Two joints of a robot arm each turn on a pair of 20 × 32 × 7 mm angular-contact bearings. The fixed post inside them is stainless steel, 20 mm thick, threaded M20 × 1 above the bearings. We need the nut that closes the gap between the inner rings and so sets the preload. It must hold 500 N along the axis and come off again for a bearing change.

The inner ring's face is the datum and is 23.8 mm across; the outer ring turns and must not be touched. Round the nut turns a bore of 29.5 mm. Above the datum, 5.5 mm is free. The fitter reaches it only from above. At two a robot, that makes 500 a year.

There are 5.5 mm of height and 29.5 mm of width, too little for a standard locknut with a wide collar. I make a plain ring 28 mm across and 4 mm high, which leaves 0.75 mm to the turning bore.

Brass C360 runs on a stainless thread without seizing, which matters for a nut that is tightened under load and later undone. It also turns and threads quickly from bar. Four turns of M20 × 1 hold 500 N with under 3 MPa of shear. The ring has no lock of its own, and a joint that swings to and fro can work it loose, so it goes on with low-strength threadlocker, which the spanner breaks again. Keep it out of the bearing.

A nose 23.5 mm across and 0.5 mm high presses on the inner ring and keeps the rest of the nut off the outer one. As there is no room for a spanner from the side, four notches 3 mm wide are milled through the rim, down to 12.5 mm radius, for a pin spanner from above.

The model, in build123d:

```python
"""Ring nut."""

from build123d import *

def chamfered(profile):
    """The corners (r, z) of a turned profile that is given as (diameter, z) or (diameter, z, chamfer)."""
    corners, points = [], [Vector(p[0] / 2, p[1]) for p in profile]
    for k, p in enumerate(profile):
        here = points[k]
        ends = [here + (points[n % len(points)] - here).normalized() * p[2] for n in (k - 1, k + 1)] if len(p) > 2 else [here]
        corners += [(v.X, v.Y) for v in ends]
    return corners


def half_section(profile):
    with BuildSketch(Plane.XZ) as section:
        Polygon(*chamfered(profile), align=None)
    return section.sketch


POST_D = 20
POST_COLLAR = 23.5
RING_NUT_D = 28
RING_NUT_H = 4
RING_NUT_PROFILE = [(POST_D, 0), (POST_COLLAR, 0), (POST_COLLAR, 0.5), (RING_NUT_D, 0.5, 0.3), (RING_NUT_D, RING_NUT_H, 0.3), (POST_D, RING_NUT_H)]
RING_NUT_NOTCH = (3, 12.5)  # for a pin spanner: width, and radius of its floor

with BuildPart() as part:
    revolve(half_section(RING_NUT_PROFILE), Axis.Z)
    with BuildSketch(), PolarLocations(RING_NUT_NOTCH[1] + RING_NUT_NOTCH[0], 4):
        SlotOverall(2 * RING_NUT_NOTCH[0], RING_NUT_NOTCH[0])
    extrude(amount=RING_NUT_H, mode=Mode.SUBTRACT)

result = part.part
```
